- Rear end wall of a pallet shuttle's welded steel body; 400 a year; dust and knocks.
- Points are (x,z): x from centre, z from the keel's underside. y is from mid-length.
- Outer face: y −536 above z 104, leaning in 10° below.
- Body underside: z 0 to x ±150, then z 18 to x ±445; outer corner radii 10.
- Cover and beam ends rest at z 186: M5 at y −512 (x 0, ±252) and y −517 (x ±332).
- Outer plates lie flat on it: M5 (±418,154) (±230,127) (±125,154); M4 (±140,113) (±140,32).
- Scanner looks through x 168–428, z 37–80.
- Lamps M14 (±282,141); socket M22 (106,150); LEDs M5 (42,157) (42,139).
- Pane 49 × 51.5 at (0,144.75); sensor behind, M3 (−33,145) (33,128) (33,166).
- Service socket x 146–204, z 134–155; M3 (139,140) (211,140).
- Charging contacts x 45–85, z 6–23; M3 (50,31) (80,31).

Everything at this end meets one surface, so I make it one sheet: 3 mm S235, laser-cut, then folded at the rim and at the 10° knee. It is welded to the rest of the body, and its lower edge follows the underside, with the 10 mm corner radii.

The rim is folded inward by 39 mm, which gives the cover and the beam ends a flat seat at z 186. An M5 thread in 3 mm has fewer than four turns, so the plates and the cover screw into self-clinching nuts. Their holes are 6.4 mm for M5 and 5.4 mm for M4.

The M3 screws for the sensor and both connectors are countersunk, because the outer plates lie flat over them. The pane's opening is 50 × 52.5 mm, which leaves 0.5 mm all round. Lamps and socket pass through holes 0.3 mm over their threads. The scanner's slot is cut to its full view, 260 mm wide.

The model, in FreeCAD:

```python
"""Rear wall."""

import math

import FreeCAD as App
import Part
from FreeCAD import Vector

TUB_X, KEEL_X = 445, 150  # half widths
CHANNEL_Z, RIM_Z = 18, 186  # fork channel faces, top of the end walls
END_Y, KNEE_Z, END_LEAN = 536, 104, 10  # the end walls lean in below the knee
PAN_T = 5
WALL_T = 3
RIM_Y = 497
CAP_SCREW = (332, 517)
END_SCREWS = [(x, y) for y in (-512, 512) for x in (-252, 0, 252)] + [(-148, 466)]
PLATE_T = 4
SEAM_Z = 121.5
BAND_SCREWS = [(side * u, z) for side in (-1, 1) for u, z in ((418, 154), (230, 127), (125, 154))]
PANEL_SCREWS = [(side * 140, z) for side in (-1, 1) for z in (113, 32)]
SLOT = (168, 428, 37, 80)
REAR_LAMPS = [(-282, 141), (282, 141)]
REAR_WINDOW, SERVICE_WINDOW, CONTACT_WINDOW = (-22, 22, SEAM_Z, 168), (146, 204, 134, 155), (45, 85, 6, 23)
CHARGE_SOCKET, REAR_LEDS = (106, 150), [(42, 157), (42, 139)]
RANGE_SCREWS, SERVICE_SCREWS, CONTACT_SCREWS = [(-33, 145), (33, 128), (33, 166)], [(139, 140), (211, 140)], [(50, 31), (80, 31)]
CLEARANCE = {3: 3.4, 4: 4.5, 5: 5.5, 6: 6.6, 8: 9}
CLINCH = {3: (4.2, 6.3, 1.5), 4: (5.4, 7.9, 2), 5: (6.4, 8.7, 2)}  # self-clinching nuts: hole, body and height
SINK = 2.24  # ISO 10642: the head's diameter over the thread's


def outline(*corners):
    """A closed face through corners (u, v), or (u, v, radius) where it is rounded."""
    runs = []
    for before, corner, after in zip(corners[-1:] + corners[:-1], corners, corners[1:] + corners[:1]):
        here = Vector(*corner[:2])
        back = (Vector(*before[:2]) - here).normalize()
        on = (Vector(*after[:2]) - here).normalize()
        radius, half = corner[2] if len(corner) > 2 else 0, back.getAngle(on) / 2
        reach = radius / math.tan(half)
        middle = here + (back + on).normalize() * (radius * (1 / math.sin(half) - 1)) if radius else None
        runs.append((here + back * reach, middle, here + on * reach))
    edges = []
    for (start, middle, end), following in zip(runs, runs[1:] + runs[:1]):
        if middle is not None:
            edges.append(Part.Arc(start, middle, end).toShape())
        if (following[0] - end).Length > 1e-6:
            edges.append(Part.LineSegment(end, following[0]).toShape())
    return Part.Face(Part.Wire(edges))


def window(u0, u1, v0, v1, radius=0):
    return outline((u0, v0, radius), (u1, v0, radius), (u1, v1, radius), (u0, v1, radius))


def pad(face, start, end, plane):
    """Extrudes a face from start to end along the plane's normal."""
    solid = face.translated(Vector(0, 0, start)).extrude(Vector(0, 0, end - start))
    return solid.transformed(plane.toMatrix())


def on_top(z, points):
    return [App.Placement(Vector(x, y, z), App.Rotation()) for x, y in points]


def holes(places, d, depth):
    """Plain holes; one at a thread's major diameter is tapped."""
    drill = Part.makeCylinder(d / 2, depth, Vector(0, 0, -depth))
    return [drill.transformed(place.toMatrix()) for place in places]


def sunk_holes(places, size, depth):
    """Clearance holes with a countersink for ISO 10642 screws."""
    r = SINK * size / 2
    sink = Part.makeCone(0, r, r, Vector(0, 0, -r))
    return holes(places, CLEARANCE[size], depth) + [sink.transformed(place.toMatrix()) for place in places]


LEAN = math.radians(END_LEAN)
SECTION = App.Placement(Vector(0, 0, 0), App.Rotation(Vector(0, 1, 0), Vector(0, 0, 1), Vector(1, 0, 0)))
UPRIGHT = App.Placement(Vector(0, -END_Y, 0), App.Rotation(Vector(1, 0, 0), 90))
LEANING = App.Placement(Vector(0, -END_Y, KNEE_Z), App.Rotation(Vector(1, 0, 0), 90 + END_LEAN))


def down_slope(z):
    """How far up the leaning face a height lies, from the knee."""
    return (z - KNEE_Z) / math.cos(LEAN)


def wall_y(z):
    """|y| of the leaning face at a height."""
    return END_Y - (KNEE_Z - z) * math.tan(LEAN)


def on_end(points):
    """Places on an end wall's outer face."""
    places = []
    for u, z in points:
        plane, v = (UPRIGHT, z) if z > KNEE_Z else (LEANING, down_slope(z))
        places.append(plane * App.Placement(Vector(u, v, 0), App.Rotation()))
    return places


def opening(box, radius, margin=0):
    """An opening (u0, u1, z0, z1) through an end wall and its plates."""
    u0, u1, z0, z1 = box
    plane, v0, v1 = (UPRIGHT, z0, z1) if z0 > KNEE_Z else (LEANING, down_slope(z0), down_slope(z1))
    return pad(window(u0 - margin, u1 + margin, v0 - margin, v1 + margin, radius), -WALL_T - 0.2, PLATE_T + 1, plane)


CAP_NUTS = [(side * CAP_SCREW[0], -CAP_SCREW[1]) for side in (-1, 1)]
RIM_NUTS = CAP_NUTS + [(x, y) for x, y in END_SCREWS if y < 0]  # self-clinching, under the rear rim


def end_wall(rim_nuts, panel_screws):
    """The rim, the fork channels, the scanner's slot and the holes of the self-clinching nuts."""
    # a folded sheet, bent at an inside radius of one thickness
    foot = -wall_y(0)
    sheet = outline(
        (-RIM_Y, RIM_Z),
        (-END_Y, RIM_Z, 2 * WALL_T),
        (-END_Y, KNEE_Z, 2 * WALL_T),
        (foot, 0),
        (foot + WALL_T * math.cos(LEAN), WALL_T * math.sin(LEAN)),
        (-END_Y + WALL_T, KNEE_Z + WALL_T * math.tan(LEAN / 2), WALL_T),
        (-END_Y + WALL_T, RIM_Z - WALL_T, WALL_T),
        (-RIM_Y, RIM_Z - WALL_T),
    )
    wall = pad(sheet, -TUB_X, TUB_X, SECTION)
    low, channel, high = down_slope(0), down_slope(CHANNEL_Z), down_slope(CHANNEL_Z) + 3 * PAN_T
    for side in (-1, 1):
        waste = [(KEEL_X - 15, low - 5), (KEEL_X - 15, low), (KEEL_X, low, 2 * PAN_T), (KEEL_X, channel), (TUB_X, channel, 2 * PAN_T), (TUB_X, high), (TUB_X + 5, high), (TUB_X + 5, low - 5)]
        wall = wall.cut(pad(outline(*((side * corner[0], *corner[1:]) for corner in waste)), -WALL_T - 1, 1, LEANING))
    wall = wall.cut(opening(SLOT, 3))
    wall = wall.cut(holes(on_end(BAND_SCREWS) + on_top(RIM_Z, rim_nuts), CLINCH[5][0], WALL_T))
    return wall.cut(holes(on_end(panel_screws), CLINCH[4][0], WALL_T))


wall = end_wall(RIM_NUTS, PANEL_SCREWS)
wall = wall.cut(holes(on_end(REAR_LAMPS), 14.3, WALL_T))
wall = wall.cut(holes(on_end([CHARGE_SOCKET]), 22.3, WALL_T))
wall = wall.cut(holes(on_end(REAR_LEDS), 6.6, WALL_T))
wall = wall.cut(opening(REAR_WINDOW, 2, 3))
wall = wall.cut(opening(SERVICE_WINDOW, 1.5))
wall = wall.cut(opening(CONTACT_WINDOW, 1.5))
wall = wall.cut(sunk_holes(on_end(RANGE_SCREWS + SERVICE_SCREWS + CONTACT_SCREWS), 3, WALL_T))

result = wall.removeSplitter()
Part.show(result)
```
